To keep a robot's rubber track taut, a rod pushes the front idler wheel forward; this part joins the two. Measured from the wheel's axis, it holds a hub 32 mm across, and a 12 mm rod that runs straight back and has its front end 78 mm behind. Beside the wheel it has 8 mm of room, between a disc 132 mm across and a sliding washer. Measured from this disc's face towards the washer, the wheel's middle lies at 9 mm and the rod's axis at 3.5 mm. When the robot reverses at full torque the track presses the wheel back with up to 2.8 kN. Mud gets everywhere, and the yearly need is 120.

Seen from the side, the force runs straight from hub to rod, so a flat link does the job. I cut it by laser from 6 mm S355, which leaves 2 mm of the room free beside the turning disc.

The eye round the hub has a radius of 23 mm and a 32.2 mm hole, so 6.9 mm of steel stands on each side. From there the link tapers to a tail 22 mm wide. The rod is thicker than the link and can only start beyond the disc's 66 mm radius; the link reaches back 98 mm to meet it.

There the rod lies in an open slot, 12.2 mm wide and 20 mm long, and is welded along both sides. The two prongs beside it are 4.9 mm wide at their tips and 7.1 mm at the slot's root, where they carry the whole force on 85 mm² together. At 2.8 kN they bear 33 MPa in compression there. The force also bends the link, as the wheel's middle lies 4 mm to one side of the link's and the rod's axis 1.5 mm to the other. At worst, with the full 4 mm as its lever, that is 11.2 N m and adds 131 MPa. The sum of 164 MPa is less than half of the steel's yield strength of 355 MPa.

The model, in CadQuery:

```python
"""Idler slide. About the idler's axis; the rod is welded into its slot"""

import math
import cadquery as cq

WELD_PLAY = 0.2  # of the hub in its hole and of the rod in its slot, where they are welded
IDLER = (390, 221)
HUB_D = 32
ARM_T = 6
SLIDE_EYE_R, SLIDE_TAIL_W = 23, 22
ROD_D = 12
ROD_LAP = 20
ROD_END = 312


def polar(r, angle, centre=(0, 0)):
    return centre[0] + r * math.cos(math.radians(angle)), centre[1] + r * math.sin(math.radians(angle))


def bearing_of(a, b):
    """Distance and direction from a to b."""
    return math.dist(a, b), math.degrees(math.atan2(b[1] - a[1], b[0] - a[0]))


rod, corner = ROD_END - IDLER[0], 3
tail = (rod - ROD_LAP + corner, SLIDE_TAIL_W / 2 - corner)
distance, direction = bearing_of((0, 0), tail)
leave = direction - math.degrees(math.acos((SLIDE_EYE_R - corner) / distance))

# the upper flank, from the eye to the end of the tail
eye_x, eye_y = polar(SLIDE_EYE_R, leave)
flank_x, flank_y = polar(corner, leave, tail)
mid_x, mid_y = polar(corner, (leave + 180) / 2, tail)
end_x, end_y = tail[0] - corner, tail[1]

slide = (
    cq.Workplane("XY")
    .moveTo(eye_x, eye_y)
    .lineTo(flank_x, flank_y)
    .threePointArc((mid_x, mid_y), (end_x, end_y))
    .lineTo(end_x, -end_y)
    .threePointArc((mid_x, -mid_y), (flank_x, -flank_y))
    .lineTo(eye_x, -eye_y)
    .threePointArc((SLIDE_EYE_R, 0), (eye_x, eye_y))
    .close()
    .extrude(ARM_T)
)
hub_hole = cq.Workplane("XY").circle((HUB_D + WELD_PLAY) / 2).extrude(ARM_T)
rod_slot = cq.Workplane("XY").center(rod - ROD_LAP, 0).rect(2 * ROD_LAP, ROD_D + WELD_PLAY).extrude(ARM_T)

result = slide.cut(hub_hole).cut(rod_slot)
```
